This is the left rear body cover of a wheeled robot base; 5 a year. Datum: the robot's middle on the floor, x left, y back.

- The front cover meets it at y −40, where the base is 351 to each side.
- The middle covers are bonded on at x 84: a back panel up to z 245, a deck above. Their top falls from z 366 at the front to about 300 at y 270.
- The chassis is an 8 mm plate, z 147 to 155, with its edge at x 322 near y 80. The cover slides onto it from behind. An M5 nut faces back at x 190, y 297, z 171.
- The leg, x 88 to 180 and y −108 to 56, passes through the top.
- A 116 mm trim disc sits at y 25, z 126, on a face at x 353.
- The drive wheel takes x 237 to 283, 100 round y 25, z 100.
- Sensors look out below: keep z under 35 open, and under 45 ahead of y 130.
- A safety radar at x 306, y 10, z 187 looks out through the side of the cover.
- The rear castor and its riser take x 251 to 299 below the chassis, and reach back to y 333.

People lean on it with 120 N.

Five a year will not pay for a mould of this size, so the cheek is printed in PA12, filled, sanded and painted. Filler and paint must hold no metal, or they blind the radar behind them. The wall is 4 mm, but 3.2 at the flat back, and the strip left between the seam and the leg's hole is only 2.5 wide.

It must slide on from behind and come off again. A fork at y 80 therefore grips the chassis edge, with a flared mouth to find the plate. On its way it passes the castor's riser with 1 mm to spare, so the cover must be guided on centrally. One M5 screw through a lug at x 190 does the rest, and its head sits in an 11 mm counterbore reached from the back.

Round the front opening the wall turns inwards, about 23 mm wide at the side, which stiffens the free edge against a leaning person.

At x 84 a flange backs the bonded seam. Four pegs, 4 mm across and 4 long, point at the panel and deck, two for each, and line up the skins while the adhesive sets.

The hole for the leg is 1.5 mm larger all round. The trim disc gets a round boss of 124. The rim ends at z 38, and at z 50 ahead of y 130, above the sensors' view.

The model, in FreeCAD:

```python
"""Tail cheek left."""

import math
import FreeCAD as App
import Part
from FreeCAD import Vector

FAR = 2000                          # past the end of any piece
CLEAR = {5: 5.5}                    # clearance holes
PLAY = 0.3                          # round a printed seat
SEAM_RIB, SEAM_DEPTH = 8, 14        # flange behind a bonded seam
PEG_D, PEG_L = 4, 4                 # pegs that locate a bonded seam


def centred(rows):
    return [(r[0], -r[1], *r[1:]) for r in rows]


BASE_WALL, BASE_RIM, BASE_SEAM_Y, CHEEK_X, HATCH_Z = 4, 38, -40, 84, 325
SIDE_RIM = 50
SIDE_RIM_Y = (-248, 130)
TAIL = centred([(BASE_SEAM_Y + 0.2, 351, -30, 366, (4.8, 5), 130), (40, 350, -30, 364, (4.8, 5), 130), (130, 342, -30, 354, (4.8, 5), 130),
                (200, 332, -30, 332, (4.5, 5), 130), (270, 321, -30, 302, (4.4, 5), 130), (341, 312, -30, 278, (4.4, 5), 130)])
HOOD_EDGE, TAIL_EDGE = 14, 16
TAIL_PEGS = [(333, 220), (333, 80), (230, 312), (100, 351)]
HUB_DISC_D, HUB_DISC_Z, HUB_DISC_X = 116, 126, 353
TAIL_LUG = (190, 297)
TAIL_FORK = (300, 80)
LUG_W = 24
LUG_H = 26
LUG_SCREW_H = 16
JAW_T = 10
PANEL_Y = 340
LEG_Y = -25
LEG = [(325, 88, 180, -108, 56, 3.6, LEG_Y), (410, 88, 180, -108, 56, 3.6, LEG_Y), (480, 87, 183, -114, 60, 3.6, LEG_Y), (600, 86, 194, -124, 68, 3.4, LEG_Y),
       (720, 85, 202, -136, 78, 3.2, LEG_Y), (800, 84, 204, -146, 84, 3.1, LEG_Y), (850, 86, 198, -142, 82, 3, LEG_Y), (885, 94, 185, -118, 66, 2.9, LEG_Y),
       (910, 106, 160, -80, 34, 2.8, LEG_Y)]
CHASSIS_Z, CHASSIS_T = 147, 8
DECK_Z = CHASSIS_Z + CHASSIS_T
CHASSIS = [(262, -282), (300, -262), (322, -190), (322, 120), (300, 324)]
AXLE_Y = 25
STANDING = App.Placement(Vector(0, 0, 0), App.Rotation(Vector(1, 1, 1), -120))     # rows of z, x, y
LENGTHWISE = App.Placement(Vector(0, 0, 0), App.Rotation(Vector(0, 0, 1), 90))     # rows of y, x, z
ALL = (-FAR, FAR)


def block(x=ALL, y=ALL, z=ALL):
    return Part.makeBox(x[1] - x[0], y[1] - y[0], z[1] - z[0], Vector(x[0], y[0], z[0]))


def around(middle, width):
    return middle - width / 2, middle + width / 2


def spline(points, start, end):
    """The cubic curve through points at parameters 0, 1, 2..., with start and end as its end derivatives."""
    last = len(points) - 1
    shares, slopes = [0], [start]
    for i in range(1, last):
        shares.append(1 / (4 - shares[-1]))
        slopes.append(((points[i + 1] - points[i - 1]) * 3 - slopes[-1]) * shares[-1])
    slopes.append(end)
    for i in range(last - 1, 0, -1):
        slopes[i] = slopes[i] - slopes[i + 1] * shares[i]
    poles = [points[0], points[0] + start * (1 / 3)]
    for i in range(1, last):
        poles.append((points[i] + slopes[i] * (1 / 3)) * 2 - (points[i + 1] - slopes[i + 1] * (1 / 3)))
    poles += [points[-1] - end * (1 / 3), points[-1]]
    curve = Part.BSplineCurve()
    curve.buildFromPolesMultsKnots(poles, [4] + [1] * (last - 1) + [4], [float(k) for k in range(last + 1)], False, 3)
    return curve.toShape()


def section(x, y0, y1, z0, z1, above, below, mid):
    """The outline across X at x: y0 to y1 wide at height mid, z0 to z1 high. Fullness 2 is an ellipse, 6 nearly square."""
    y, half, edges = (y0 + y1) / 2, (y1 - y0) / 2, []
    for high, power in ((z1 - mid, above), (z0 - mid, below)):
        fine = []
        for k in range(401):
            t = k * math.pi / 400
            rise = math.sin(t) ** (2 / power) if 0 < k < 400 else 0
            fine.append(Vector(x, y + half * math.copysign(abs(math.cos(t)) ** (2 / power), math.cos(t)), mid + high * rise))
        run = [0]
        for a, b in zip(fine, fine[1:]):
            run.append(run[-1] + (b - a).Length)
        points, i = [fine[0]], 0
        for k in range(1, 14):
            s = run[-1] * k / 14
            while run[i + 1] <= s:
                i += 1
            points.append(fine[i] + (fine[i + 1] - fine[i]) * ((s - run[i]) / (run[i + 1] - run[i])))
        points.append(fine[-1])
        way = Vector(0, 0, math.copysign(run[-1] / 14, high))
        edges.append(spline(points, way, way * -1))
    return Part.Wire(edges)


def rounded(row, depth):
    """Rows that close an end over depth: flat, with an edge of that radius."""
    x, y0, y1, z0, z1, *rest = row
    rows = []
    for f in (0.15, 0.3, 0.45, 0.6, 0.72, 0.82, 0.9, 0.96, 0.99, 1):
        edge = abs(depth) * (1 - f)
        rows.append((x + depth * (1 - math.sqrt(1 - f * f)), y0 + edge, y1 - edge, z0 + edge, z1 - edge, *rest))
    return rows


def even(rows):
    """Rows at even steps, on curves that pass through the given ones and never overshoot them."""
    steps = [math.hypot(b[0] - a[0], max(abs(v - u) for u, v in zip(a[1:5], b[1:5]))) for a, b in zip(rows, rows[1:])]
    rates = [[(v - u) / h for u, v in zip(a, b)] for a, b, h in zip(rows, rows[1:], steps)]
    slopes = [rates[0], *([2 * p * q / (p + q) if p * q > 0 else 0 for p, q in zip(a, b)] for a, b in zip(rates, rates[1:])), rates[-1]]
    out, count = [], min(max(round(sum(steps) / 10), 16), 40)
    for i in range(count):
        s, k = i * sum(steps) / (count - 1), 0
        while k < len(steps) - 1 and s > steps[k]:
            s, k = s - steps[k], k + 1
        t, h = s / steps[k], steps[k]
        out.append([(1 + 2 * t) * (1 - t) ** 2 * a + t * (1 - t) ** 2 * h * p + t * t * (3 - 2 * t) * b + t * t * (t - 1) * h * q
                    for a, b, p, q in zip(rows[k], rows[k + 1], slopes[k], slopes[k + 1])])
    return out


def skin(rows, on, inset=0, start=0, end=0):
    """A smooth solid through rows, or the room that lies inset inside it. start and end are the depths of rounded ends."""
    rows = [(*r[:5], *(r[5] if isinstance(r[5], tuple) else (r[5], r[5])), r[6]) for r in rows]
    rows = (rounded(rows[0], start) if start else rows[:1]) + rows[1:-1] + (rounded(rows[-1], -end)[::-1] if end else rows[-1:])
    first, length = rows[0][0], rows[-1][0] - rows[0][0]

    def drawn_in(value, middle):
        return value - inset * (value - middle) / math.hypot(value - middle, inset)

    wires = [section(x + inset * (1 - 2 * (x - first) / length), drawn_in(y0, (y0 + y1) / 2), drawn_in(y1, (y0 + y1) / 2),
                     drawn_in(z0, mid), drawn_in(z1, mid), above, below, mid)
             for x, y0, y1, z0, z1, above, below, mid in even(rows)]
    solid = Part.makeLoft(wires, True, False, False, 8)
    solid.Placement = on
    return solid


LUG_Z, FORK_Z, LUG_SCREW_Z = (DECK_Z, DECK_Z + LUG_H), (CHASSIS_Z - JAW_T, DECK_Z + LUG_H), DECK_Z + LUG_SCREW_H


def fork_gap(root, mouth, length):
    """The gap of a fork that slides onto the chassis along y, with its lead-in."""
    low, lead = CHASSIS_Z - 2 * PLAY, mouth + math.copysign(7, root - mouth)
    points = [(root, low), (lead, low), (mouth, low - 3), (mouth, DECK_Z + 3), (lead, DECK_Z), (root, DECK_Z), (root, low)]
    return Part.Face(Part.makePolygon([Vector(0, y, z) for y, z in points])).extrude(Vector(length, 0, 0))


def tail():
    """The left side of the tail, from the cheek's seam outwards."""
    form = dict(on=LENGTHWISE, start=HOOD_EDGE / 2, end=TAIL_EDGE)
    hub = Part.makeCylinder((HUB_DISC_D + 8) / 2, HUB_DISC_X, Vector(0, AXLE_Y, HUB_DISC_Z), Vector(1, 0, 0))
    outer = skin(TAIL, **form).fuse(hub)
    outer = outer.common(block((CHEEK_X, FAR), (TAIL[0][0] + 0.5, PANEL_Y), (BASE_RIM, FAR)))

    (lug_x, lug_y), (fork_x, fork_y) = TAIL_LUG, TAIL_FORK
    fork = block((fork_x, FAR), around(fork_y, LUG_W), FORK_Z)
    fork = fork.cut(fork_gap(fork_y + LUG_W, fork_y - LUG_W / 2 - 1, CHASSIS[2][0] + 1.5))
    lug = block(around(lug_x, LUG_W), (lug_y, FAR), LUG_Z)

    # the flange behind the bonded seam
    rib = block(x=around(CHEEK_X, SEAM_RIB)).cut(skin(TAIL, inset=SEAM_DEPTH, **form))
    cavity = skin(TAIL, inset=BASE_WALL, **form).cut(rib).cut(fork).cut(lug)

    shell = outer.cut(cavity)
    shell = shell.cut(block(y=SIDE_RIM_Y, z=(-FAR, SIDE_RIM)))

    # mouth towards the other half of the base
    mouth = block((-328, 328), around(BASE_SEAM_Y, 40), (HATCH_Z + 6 - 600, HATCH_Z + 6))
    mouth = mouth.makeFillet(110, [e for e in mouth.Edges if abs(e.Length - 40) < 0.01])
    shell = shell.cut(mouth)

    # room for the leg
    shell = shell.cut(skin(LEG, STANDING, inset=-1.5))

    shell = shell.cut(Part.makeCylinder(CLEAR[5] / 2, FAR, Vector(lug_x, lug_y - 1, LUG_SCREW_Z), Vector(0, 1, 0)))
    shell = shell.cut(Part.makeCylinder(11 / 2, FAR, Vector(lug_x, lug_y + 6, LUG_SCREW_Z), Vector(0, 1, 0)))
    return shell


def peg(y, z):
    pin = Part.makeCylinder(PEG_D / 2, PEG_L, Vector(CHEEK_X, y, z), Vector(-1, 0, 0))
    tips = [e for e in pin.Edges if e.BoundBox.XMax < CHEEK_X - PEG_L / 2]
    return pin.makeChamfer(0.6, tips)


def make_tail_cheek_left():
    return tail().fuse([peg(y, z) for y, z in TAIL_PEGS]).removeSplitter()


result = make_tail_cheek_left()
Part.show(result)
```
